A sampling needle pierces rubber stoppers of blood tubes, then draws blood or reagent. Please design its tip.

It continues a stainless tube of 2.5 mm outside and 0.9 mm bore. Datum is the tube's end face; the tip's lowest point must lie 8 mm below it. Nothing may stand out past the tube's outside, because the stopper has to close round it.

Piercing presses on the tip with 44 N. It must not punch cores out of the rubber, which would block the bore. Reagent is dear: the opening has to be covered by 2 mm of liquid. Blood, saline and wash liquid pass through at up to 2 bar. Yearly need: 150.

An open, bevelled end would cut cores, so the point is closed and the liquid enters from the side. I turn it from 316 bar, which stands saline and can be laser welded to the tube.

The outline is a pencil: a short blunt cone up to 1.5 mm across, then a slim one that reaches the full 2.5 mm at 4 mm from the tip. It parts the rubber gradually. The straight 4 mm behind it gives the weld a plain end of the tube's own section.

The 0.9 mm bore comes from the rear and stops 0.9 mm short of the tip; only the drill's point goes a little further. A 0.9 mm port meets it from one side, centred 1.3 mm up, which keeps the rounding of its edge clear of the blunt cone.

The port's outer edge has a polished radius of 0.1 mm. The cone widens along it, so its upper side stands 0.14 mm further out than its lower one, and a sharp edge could shave the rubber on the way in. With its radius the opening ends 1.84 mm up, still within the 2 mm.

The port is the weakest section. About 1.1 mm² of steel is left there, so 44 N gives some 40 MPa on average. With the port on one side only, the load runs about 0.2 mm beside that section's centroid, and the bending adds as much again at the port's edge. That makes some 85 MPa, well under the 205 MPa at which annealed 316 yields.

The model, in build123d:

```python
"""Probe point. A closed pencil point, which parts the stopper and, as the port's edge is rounded, cuts no core. The port lies in its flank, just behind the tip: 1.84 mm of liquid cover it.
Origin on the tip's lowest point, +z toward the tube, whose end face lies at z = 8."""

from build123d import *

LEFT = (-1, 0, 0)


def place(point, z_dir, x_dir=None):
    return Location(Plane(point, x_dir=x_dir, z_dir=z_dir))


def seats(points, way, unit=Location()):
    """A place on each point of a face that looks that way."""
    return [unit * place(p, way) for p in points]


PROBE_D = 2.5
PROBE_WALL = 0.8
PROBE_BORE, POINT_L, POINT_CONE, POINT_TIP = PROBE_D - 2 * PROBE_WALL, 8, 4, (1.5, 0.7)
POINT_FLOOR, PORT_Z, PORT_R = 0.9, 1.3, 0.1  # the last rounds the port's outer edge, and stays clear of the blunt cone


def holes(points, way, d, depth):
    """Holes into the face that looks that way."""
    with Locations(*seats(points, way)):
        Cylinder(d / 2, depth, align=(Align.CENTER, Align.CENTER, Align.MAX), mode=Mode.SUBTRACT)


def turned(profile, mode=Mode.ADD):
    """Corners given as (diameter, z), revolved about Z."""
    with BuildSketch(Plane.XZ) as half:
        Polygon(*[(d / 2, z) for d, z in profile], align=None)
    revolve(half.sketch, Axis.Z, mode=mode)


with BuildPart() as point:
    turned([(0, 0), (0.1, 0), POINT_TIP, (PROBE_D, POINT_CONE), (PROBE_D, POINT_L), (PROBE_BORE, POINT_L), (PROBE_BORE, POINT_FLOOR), (0, POINT_FLOOR - 0.18 * PROBE_BORE)])
    # The port is made on the left, away from the seam of the turned faces, which would cross its rounding
    holes([(-PROBE_D / 2, 0, PORT_Z)], LEFT, PROBE_BORE, PROBE_D / 2)
    flank = point.faces().filter_by(GeomType.CONE).sort_by(SortBy.AREA)[-1]
    fillet(flank.edges().filter_by(GeomType.BSPLINE), PORT_R)

result = Rot(0, 0, 180) * point.part  # the port looks to the right
```
